One gear is to serve in three places: behind the motor in both wheel drives and in the roller drive. That makes 150,000 a year.

It turns on a fixed 2 mm steel pin, in grease.
- Input: a steel motor pinion, 12 teeth, module 0.5, profile shift +0.3, 4 mm wide, 15 mm away. Ratio 4:1.
- Output in the wheel drives: a 48-tooth gear, module 0.6, shift -0.3, 3.5 mm wide, 18 mm away.
- Output in the roller drive: a 36-tooth gear, same module and shift, 4.4 mm wide, 14.4 mm away.
- Room along the pin: 9.0 mm in the wheel drives, 8.8 mm in the roller drive.

The roller drive is the hard case: with the roller jammed, this shaft carries 0.1 N·m. At work it turns at about 3,100 rpm.

Both centre distances for the output, 18 and 14.4 mm, fit a pinion of 12 teeth at module 0.6, so one part can serve all three drives. The input side needs 48 teeth at module 0.5. Shifts of -0.3 on the wheel and +0.3 on the pinion match the mates and keep the small pinion's roots thick.

A jam puts 0.1 N·m / 3.6 mm = 28 N on a tooth. Over 4.4 mm of width that bends it with about 35 MPa, roughly half of acetal's strength. Acetal also slides well on a steel pin, so the bore of 2.12 mm needs no bush.

The pinion is 5 mm wide, to cover the 4.4 mm mate with some end play. The wheel is 3.2 mm wide, inside the motor pinion's 4 mm. With a 0.4 mm thrust step the length is 8.6 mm, 0.2 mm less than the tighter room.

It is injection moulded. The wheel is cored to a 1.8 mm web and a 1.6 mm rim, so it shrinks evenly and stays round.

CAD program (CadQuery, mm):

```python
"""First gear."""

import math
import cadquery as cq

DRAFT = 0.6
FIRST_WHEEL = (48, 0.5, -0.3)
STAGE_PINION = (12, 0.6, 0.3)
TOOTH_PLAY = 0.05
GEAR_PIN = 2


def polar(r, angle):
    return (r * math.cos(math.radians(angle)), r * math.sin(math.radians(angle)))


def pitch_r(gear):
    return gear[0] * gear[1] / 2


def tip_r(gear):
    return pitch_r(gear) + gear[1] * (1 + gear[2])


def root_r(gear):
    return pitch_r(gear) - gear[1] * (1.25 - gear[2])


def teeth(gear, z):
    """20 degree involute teeth, the first on +x."""
    count, module, shift = gear
    pressure = math.radians(20)
    base, root, tip = pitch_r(gear) * math.cos(pressure), root_r(gear), tip_r(gear)

    def involute(a):
        return math.tan(a) - a

    def half(r):
        return math.degrees(
            (math.pi / 2 + 2 * shift * math.tan(pressure) - TOOTH_PLAY / module) / count
            + involute(pressure)
            - involute(math.acos(min(base / r, 1)))
        )

    low = max(base, root)
    middle = (low + tip) / 2
    outline = cq.Workplane("XY", origin=(0, 0, z))
    for k in range(count):

        def at(r, side):
            return polar(r, 360 * k / count + side * half(r))

        start = at(root, -1)
        outline = outline.lineTo(*start) if k else outline.moveTo(*start)
        outline = (
            outline.lineTo(*at(low, -1))
            .threePointArc(at(middle, -1), at(tip, -1))
            .lineTo(*at(tip, 1))
            .threePointArc(at(middle, 1), at(low, 1))
            .lineTo(*at(root, 1))
        )
    return outline.close()


GEAR_BORE = GEAR_PIN + 0.12
HUB_STEP, FIRST_W, FIRST_PINION_W = 0.4, 3.2, 5


def wheel_body(gear, z0, z1, hub_d):
    """A toothed rim on a web, cored out from one side."""
    floor = z1 - 1.8
    inner, outer = hub_d / 2, root_r(gear) - 1.6
    lean = (floor - z0) * math.tan(math.radians(DRAFT))
    hollow = (
        cq.Workplane("XZ")
        .polyline([(inner, z0), (outer, z0), (outer - lean, floor), (inner + lean, floor)])
        .close()
        .revolve(360, (0, 0), (0, 1))
    )
    return teeth(gear, z0).extrude(z1 - z0).cut(hollow)


def compound_gear(wheel, wheel_w, pinion, pinion_w, hole):
    return (
        wheel_body(wheel, HUB_STEP, HUB_STEP + wheel_w, 5)
        .union(teeth(pinion, HUB_STEP + wheel_w).extrude(pinion_w))
        .union(cq.Workplane("XY").circle(4.6 / 2).extrude(HUB_STEP))
        .cut(cq.Workplane("XY").circle(hole / 2).extrude(12))
    )


result = compound_gear(FIRST_WHEEL, FIRST_W, STAGE_PINION, FIRST_PINION_W, GEAR_BORE)
```
